Job: hold a 0.47 kg motor, 44 mm across, on the back of a planetary gearbox, true to its axis. z = 0 is the gearbox's end face and + runs toward the motor.

The gearbox is 40 mm across. Four plastic tabs, 10.2 mm wide, stand 6.6 mm past its face on the diagonals, with their inner faces at 17.5 mm radius. Each has a countersunk hole for an M3 × 6 screw, pointing at the axis at z = 3.1.

The motor's flat face lies at z = 11.2. A nose of 18.02 mm diameter stands 6.5 mm out of it, with a 1 mm round at its foot, and two M3 threads lie 28 mm apart, between the tabs' directions. Its pinion, 7.3 mm across, must pass through.

The whole drive slides through a 50 mm hole. Motor torque is only 0.08 N·m, but packed drives get dropped. 200,000 a year, kept dry.

Drops, not torque, load this part: the motor hangs on it. A380 holds M3 threads and a bored fit, and die casting forms the notches and pockets at no extra step.

The motor's nose is centred in a pilot bored to 18.12 mm and 7 mm deep, so the nose stays 0.5 mm off the bottom. A 0.8 mm lead would end at 9.86 mm radius, while the round at the nose's foot runs out to 10.01 mm and would meet the lead's edge 0.01 mm too soon. So the pilot has a 1.2 mm lead, which ends at 10.26 mm, and the face seats flat. Below it a 2.5 mm web has a 9 mm hole, which clears the pinion by 0.85 mm all round.

Four notches, 10.9 mm wide at the mouth and 7 deep, take the tabs. Their floors stand at 17.48 mm radius, so the tabs lie on metal when the radial screws pull. Those screws hold in blind M3 threads.

The two motor screws go in from the gearbox's side before the halves meet. Their heads sink into 6.2 mm wells with 3.3 mm of metal beneath. Pockets in the back keep the walls even. The plate is 42.2 mm across and passes the hole freely.

CAD program (FreeCAD, mm):

```python
"""Motor plate."""

import math
import FreeCAD as App
import Part
from FreeCAD import Vector

DRAFT = 1
TAB_R = 17.5
RADIAL_Z = 3.1
RADIAL_D = 3
RADIAL_PITCH = 0.5
RADIAL_ANGLES = (45, 135, 225, 315)
PLATE_D = 42.2
PLATE_L = 11.2
PLATE_NOTCH_W, PLATE_NOTCH_L = 11, 7
PLATE_WEB, PLATE_HOLE, PILOT_PLAY, PILOT_L = 2.5, 9, 0.1, 7
MOTOR_SCREW_R, MOTOR_SCREW_GRIP, MOTOR_SCREW_WELL, M3_HOLE = 14, 3.3, 6.2, 3.4
PLATE_CORE = (11.2, 15.4, 19)  # radii of the pockets in its back
RADIAL_TAP, RADIAL_DRILL = 4.6, 5.4
CAN_T = 1
POCKET_D = 16.02
ORIGIN, Z_AXIS = Vector(0, 0, 0), Vector(0, 0, 1)


def lean(length, angle=DRAFT):
    """How far a drafted wall moves over a length."""
    return length * math.tan(math.radians(angle))


def polar(radius, angle):
    return radius * math.cos(math.radians(angle)), radius * math.sin(math.radians(angle))


def revolved(points):
    """A half section, from (r, z) corners, revolved about z."""
    corners = [Vector(r, 0, z) for r, z in points]
    return Part.Face(Part.makePolygon(corners + corners[:1])).revolve(ORIGIN, Z_AXIS, 360)


def drafted(profile, top, floor, angle, blend):
    """A pocket from top down to floor, with walls that lean in by the angle; blend rounds its far end."""
    inset = lean(top - floor, angle)
    pocket = Part.makeLoft([sector(*profile, top), sector(*profile, floor, inset)], True, True)
    edges = [e for e in pocket.Edges if all(abs(v.Z - floor) < 1e-5 for v in e.Vertexes)]
    return pocket.makeFillet(blend, edges)


def sector(inner, outer, arc, corner, z, inset=0.0):
    """The outline of a piece of a ring, centred on +x; inset moves it inward."""
    side = arc / 2
    r_in, r_out = inner + corner, outer - corner  # the centres of the corner rounds
    a_in = side - math.degrees(math.asin(corner / r_in))
    a_out = side - math.degrees(math.asin(corner / r_out))
    rounding = corner - inset

    def turn(center, radius, start, end):
        points = [polar(radius, angle) for angle in (start, (start + end) / 2, end)]
        return [Vector(center[0] + x, center[1] + y, z) for x, y in points]

    arcs = [
        turn((0, 0), outer - inset, -a_out, a_out),
        turn(polar(r_out, a_out), rounding, a_out, side + 90),
        turn(polar(r_in, a_in), rounding, side + 90, a_in + 180),
        turn((0, 0), inner + inset, a_in, -a_in),
        turn(polar(r_in, -a_in), rounding, 180 - a_in, 270 - side),
        turn(polar(r_out, -a_out), rounding, -side - 90, -a_out),
    ]
    edges = [Part.Arc(*points).toShape() for points in arcs]
    left = Part.LineSegment(arcs[1][2], arcs[2][0]).toShape()
    right = Part.LineSegment(arcs[4][2], arcs[5][0]).toShape()
    return Part.Wire(edges[:2] + [left] + edges[2:5] + [right] + edges[5:])


def tapped_hole(d, pitch, thread, drilled):
    """The room of a blind tapped hole that starts at z = 0 and runs to +z."""
    core = (d - pitch) / 2
    return revolved([(0, 0), (d / 2, 0), (d / 2, thread), (core, thread), (core, drilled), (0, drilled + lean(core, 31))])


PILOT_D = POCKET_D + 2 * CAN_T + PILOT_PLAY
PILOT_LEAD = 1.2  # clears the 1 mm round at the foot of the motor's nose
NOTCH_R, RADIAL_FROM = TAB_R - 0.02, TAB_R + 0.1


def plate_body():
    """The motor plate as cast, without its middle bore."""
    tube, rib, rim = PLATE_CORE
    plate = Part.makeCone(PLATE_D / 2 - lean(PLATE_L), PLATE_D / 2, PLATE_L)

    # notches for the ring gear's tabs
    x = TAB_R - 3
    half_top = PLATE_NOTCH_W / 2 - lean(PLATE_NOTCH_L, 1.5)
    half_bottom = half_top + lean(PLATE_NOTCH_L)
    outline = Part.makePolygon([
        Vector(x, -half_bottom, 0),
        Vector(x, half_bottom, 0),
        Vector(x, half_top, PLATE_NOTCH_L),
        Vector(x, -half_top, PLATE_NOTCH_L),
        Vector(x, -half_bottom, 0),
    ])
    notch = Part.Face(outline).extrude(Vector(PLATE_NOTCH_W, 0, 0))
    notch = notch.cut(Part.makeCone(NOTCH_R, NOTCH_R + lean(PLATE_NOTCH_L), PLATE_NOTCH_L))
    for angle in (45, 135, 225, 315):
        plate = plate.cut(notch.rotated(ORIGIN, Z_AXIS, angle))

    # pockets that keep the wall even
    pocket = drafted((tube, rib, 136, 1.5), PLATE_L, RADIAL_Z + RADIAL_D, 4, blend=0.6)
    deep = drafted((tube + 0.2, rim, 42, 1.5), PLATE_L, PLATE_WEB, 3, blend=0.6)
    for room in (pocket, deep):
        for angle in (90, 270):
            plate = plate.cut(room.rotated(ORIGIN, Z_AXIS, angle))

    # wells for the motor screws
    well_l = PLATE_L - MOTOR_SCREW_GRIP
    for x in (MOTOR_SCREW_R, -MOTOR_SCREW_R):
        plate = plate.cut(Part.makeCone(MOTOR_SCREW_WELL / 2 + lean(well_l, 3), MOTOR_SCREW_WELL / 2, well_l, Vector(x, 0, 0)))
        plate = plate.cut(Part.makeCone(M3_HOLE / 2, M3_HOLE / 2 + lean(MOTOR_SCREW_GRIP, 4), MOTOR_SCREW_GRIP, Vector(x, 0, well_l)))
    return plate


def plate_room():
    """The cast part of the motor plate's middle, as (r, z) from the pinion's hole to the pilot's floor."""
    return [(0, 0), (PLATE_HOLE / 2, 0), (PLATE_HOLE / 2 + lean(PLATE_WEB, 5), PLATE_WEB), (PILOT_D / 2 - 1, PLATE_WEB), (PILOT_D / 2 - 0.7, PLATE_L - PILOT_L)]


pilot = PILOT_D / 2
bore = [*plate_room(), (pilot, PLATE_L - PILOT_L), (pilot, PLATE_L - PILOT_LEAD), (pilot + PILOT_LEAD, PLATE_L), (0, PLATE_L)]
hole = tapped_hole(RADIAL_D, RADIAL_PITCH, RADIAL_TAP, RADIAL_DRILL)
plate = plate_body().cut(revolved(bore))
for angle in RADIAL_ANGLES:
    inward = Vector(*polar(-1, angle), 0)
    place = App.Placement(Vector(*polar(RADIAL_FROM, angle), RADIAL_Z), App.Rotation(Z_AXIS, inward))
    plate = plate.cut(hole.transformed(place.toMatrix()))

result = plate
Part.show(result)
```
